- One at each end of the duplex chain that turns a robot's elbow from its shoulder, at 1:1.
- Chain: 12B-2, pitch 19.05 mm, roller 12.07 mm, strands 19.46 mm apart, plates 16.1 mm high.
- Elbow end, measured from the face of the bearing's inner ring: 50 mm journal to 7.5 mm, then a hexagon of 41 mm across flats to 38 mm, where a circlip sits. The strands' middle is at 23 mm.
- Shoulder end: the same hexagon, pushed in after the chain is on. Until then the sprocket hangs on a fixed 50 mm spigot, which it later turns round. A cone takes the corners off this hexagon's first 5 mm, to lead it in, so they are whole over 25 mm.
- Room: the arm is hollow, with a round end of 49 mm radius about the axis.
- Torque: 500 N m rated, 700 N m at the clutch.
- Slow, greased. 80 a year.

The arm's inside sets the tooth count. With 13 teeth the pitch radius is 39.8 mm, and the chain's plates reach 47.9 mm. With 14 they would reach 50.9 mm and strike the wall.

The chain then pulls 700 / 0.0398 = 17.6 kN. I turn the blank from 42CrMo4 bar, mill both rows of teeth in one go so that they line up, broach the hexagon and harden the piece.

On teeth that are square right up to their tips, a chain that comes in more than 0.6 mm to one side catches its plates. So before the teeth are milled, I turn both sides of each row back by 2.5 mm at the tips, on a radius of 19 mm. The chain may then come in 3 mm to one side, and the rollers' seats lose at most 0.3 mm of width on each side.

A hexagon takes the torque without a key. Over 30 mm of length its corners see about 83 MPa at the elbow, and about 100 MPa at the shoulder, where only 25 mm of them are whole. 10 mm of metal remain between them and the tooth roots. Between the rows the hub is 58 mm, just inside the chain's plates.

An 8 mm collar beyond the teeth sets them off the bearing. Its bore of 50.4 mm clears the elbow's journal, and hangs on the spigot at the shoulder until the shaft arrives.

CAD program (build123d, mm):

```python
"""Arm sprocket. The face of the bearing's inner ring lies at z = 17, and the brief's distances run from there towards -z."""

import math
from build123d import *

ARM_CHAIN = (19.05, 12.07, 5.72, 11.68, 16.1, 3.9)
ARM_TOOTH = 10.5
ARM_TEETH = 13
ARM_TEETH_AT = (-21, 9)
JOURNAL = 50
HEXAGON = 41
ARM_BOSS = 17
CUT = Mode.SUBTRACT


def polar(radius, angle, centre=(0, 0)):
    return centre[0] + radius * math.cos(math.radians(angle)), centre[1] + radius * math.sin(math.radians(angle))


def circle_of(diameter, count, start=0, centre=(0, 0)):
    return [polar(diameter / 2, start + 360 * k / count, centre) for k in range(count)]


def outline(corners):
    """A face through corners (x, y), or (x, y, radius) where they are rounded."""
    points, bends = [Vector(c[0], c[1]) for c in corners], []
    for k, corner in enumerate(corners):
        here = points[k]
        back, ahead = (points[k - 1] - here).normalized(), (points[(k + 1) % len(points)] - here).normalized()
        radius, half = corner[2] if len(corner) > 2 else 0, math.radians(back.get_angle(ahead)) / 2
        middle = here + (back + ahead).normalized() * (radius / math.sin(half) - radius) if radius else None
        bends.append((here + back * radius / math.tan(half), middle, here + ahead * radius / math.tan(half)))
    edges = []
    for (start, middle, end), after in zip(bends, bends[1:] + bends[:1]):
        if middle is not None:
            edges.append(Edge.make_three_point_arc(start, middle, end))
        if (after[0] - end).length > 1e-5:
            edges.append(Edge.make_line(end, after[0]))
    return Face(Wire(edges))


def disc(diameter, centre=(0, 0)):
    return Face(Wire(Edge.make_circle(diameter / 2, Plane(origin=(*centre, 0)))))


def hexagon(flats):
    return outline(circle_of(flats / math.cos(math.pi / 6), 6))


def slab(face, z0, z1, on=Plane.XY, mode=Mode.ADD):
    """Extrudes a sketch, or several, from z0 to z1."""
    extrude([on.offset(z0) * f for f in (face if isinstance(face, list) else [face])], amount=z1 - z0, dir=on.z_dir, mode=mode)


def steps(start, *sizes):
    """A stepped profile (diameter, z): each size holds from the last z up to its own."""
    ends = [start, *(z for _, z in sizes)]
    return [(d, z) for (d, _), pair in zip(sizes, zip(ends, ends[1:])) for z in pair]


def turned(outside, inside=None, lead=0.5, at=Location(), mode=Mode.ADD):
    """Revolves a profile of diameters about z, with a lead-in chamfer on each square outer edge."""
    inside = inside or [(0, outside[0][1]), (0, outside[-1][1])]
    points, corners = [Vector(p[0] / 2, p[1]) for p in outside + inside[::-1]], []
    for k, (here, given) in enumerate(zip(points, outside + inside[::-1])):
        back, ahead = points[k - 1] - here, points[(k + 1) % len(points)] - here
        if lead and here.X and len(given) == 2 and abs(back.dot(ahead)) < 1e-6 and ahead.cross(back).Z > 0 and min(back.length, ahead.length) > 2.5 * lead:
            corners += [tuple(here + way.normalized() * lead)[:2] for way in (back, ahead)]
        else:
            corners.append((here.X, here.Y, *given[2:]))
    revolve(at * (Plane.XZ * outline(corners)), Axis.Z.located(at), mode=mode)


def pitch_radius(chain, teeth):
    return chain[0] / 2 / math.sin(math.pi / teeth)


def sprocket_teeth(chain, teeth):
    """A sprocket's outline, with a roller seat on +x."""
    pitch, seat_r, radius, step = chain[0], chain[1] / 2 + 0.15, pitch_radius(chain, teeth), 360 / teeth
    edges = []
    for k in range(teeth):
        before, here, after = (Vector(*polar(radius, step * (k + j))) for j in (-1, 0, 1))
        rise = [after + (here - after).normalized().rotate(Axis.Z, a) * (pitch - seat_r) for a in (0, 14, 28)]
        fall = [here + (after - here).normalized().rotate(Axis.Z, -a) * (pitch - seat_r) for a in (28, 14, 0)]
        edges += [Edge.make_three_point_arc(here + (before - here).normalized() * seat_r, polar(radius - seat_r, step * k), rise[0]),
                  Edge.make_three_point_arc(*rise), Edge.make_line(rise[2], fall[0]), Edge.make_three_point_arc(*fall)]
    return Face(Wire(edges))


ARM_BLANK, ARM_HUB = 94, 58
ARM_RELIEF = (82.4, 4, 19)  # the corner's diameter, the depth at the blank's rim, and the radius that rounds the corner: 2.5 deep at the teeth's tips


def tooth_row(start):
    """The outside of one row's blank, with both sides turned back to lead the chain's plates in."""
    end, (corner, depth, radius) = start + ARM_TOOTH, ARM_RELIEF
    return [(corner, start, radius), (ARM_BLANK, start + depth), (ARM_BLANK, end - depth), (corner, end, radius)]


def arm_sprocket_blank():
    start, end = ARM_TEETH_AT
    with BuildPart() as part:
        turned([*tooth_row(start), *steps(start + ARM_TOOTH, (ARM_HUB, end - ARM_TOOTH)), *tooth_row(end - ARM_TOOTH), *steps(end, (ARM_HUB, ARM_BOSS))],
               steps(start, (HEXAGON - 0.4, end), (JOURNAL + 0.4, ARM_BOSS)), lead=0.2)
    return part.part


with BuildPart() as part:
    add(arm_sprocket_blank())
    slab(Face(disc(ARM_BLANK + 2).outer_wire(), [sprocket_teeth(ARM_CHAIN, ARM_TEETH).outer_wire()]), *ARM_TEETH_AT, mode=CUT)
    slab(hexagon(HEXAGON), *ARM_TEETH_AT, mode=CUT)

result = part.part
```
